Design the piece that keeps a valve stem straight and gives its travel a fixed end. It hangs beneath a cover plate; heights are measured from that plate's underside.

- Cover plate: a 30 mm hole, 12.5 mm deep, takes the piece from below. The hole's edge has a 0.5 mm chamfer.
- Stem: 19.96 mm, sliding 38 mm. It runs in two bought lined bushes, 20 mm bore, 23 mm outside, 15 mm long, pressed in. Their bores must not be squeezed further after fitting.
- A sleeve on the stem, 36 mm outside, has its top 100 mm below the datum when the valve is shut. It must be stopped after 38 mm.
- The stop force is up to 4 kN upward, one million times.
- A spring of 62 mm inside diameter surrounds everything.
- Air, any mounting position, up to 80 °C.
- 1,500 a year.

The stop face must lie 100 - 38 = 62 mm below the cover, and that sets the body's length. It also gives room to put the bushes far apart, one at each end of the body with 47 mm between centres, which limits the stem's tilt.

I turn it from 6061 aluminium. The body is 36 mm across, to match the sleeve. A spigot of 30.07 mm, 12 mm long, is a press fit in the cover. The stop force doesn't rely on that fit: the shoulder around the spigot bears on the cover over about 260 mm², or 15 MPa at 4 kN.

Each bush goes in from its own end against the shoulder of a 21 mm bore. The upper one sits just below the spigot, because the spigot's press fit would close a bush inside it. The spigot is bored to 24 mm so that this bush can pass through.

CAD program (FreeCAD, mm):

```python
"""Stem guide. z = 0 is the stop face, 62 mm below the cover plate's underside; z points up to the plate. Each bush is pressed from its own end against a shoulder; the upper one lies below the spigot, whose fit would close it."""

import FreeCAD as App
import Part
from FreeCAD import Vector

EDGE = 0.5  # chamfer on machined edges
PRESS = 0.07  # interference of the press fits
LEAD_IN_L = 1.5
GUIDE_D, GUIDE_L, GUIDE_BORE, GUIDE_SPIGOT_D, GUIDE_SPIGOT_L = 36, 62, 21, 30, 12
BUSH_D, BUSH_L = 23, 15
GUIDE_H = GUIDE_L + GUIDE_SPIGOT_L


def half_section(*corners):
    """Face to revolve about Z, from corners (diameter, z) or (diameter, z, chamfer)."""
    points = [Vector(d / 2, 0, z) for d, z, *_ in corners]
    outline = []
    for i, corner in enumerate(corners):
        point = points[i]
        if len(corner) == 3:
            size = corner[2]
            for neighbour in (points[i - 1], points[(i + 1) % len(points)]):
                outline.append(point + (neighbour - point).normalize() * size)
        else:
            outline.append(point)
    return Part.Face(Part.makePolygon(outline + outline[:1]))


spigot, way, upper = GUIDE_SPIGOT_D + PRESS, BUSH_D + 2 * EDGE, GUIDE_L - BUSH_L
section = half_section((BUSH_D, 0, EDGE), (GUIDE_D, 0, EDGE), (GUIDE_D, GUIDE_L), (spigot, GUIDE_L), (spigot, GUIDE_H, EDGE),
                       (way, GUIDE_H), (way, GUIDE_L + LEAD_IN_L), (BUSH_D, GUIDE_L), (BUSH_D, upper), (GUIDE_BORE, upper),
                       (GUIDE_BORE, BUSH_L), (BUSH_D, BUSH_L))
guide = section.revolve(Vector(0, 0, 0), Vector(0, 0, 1), 360)

result = guide
Part.show(result)
```
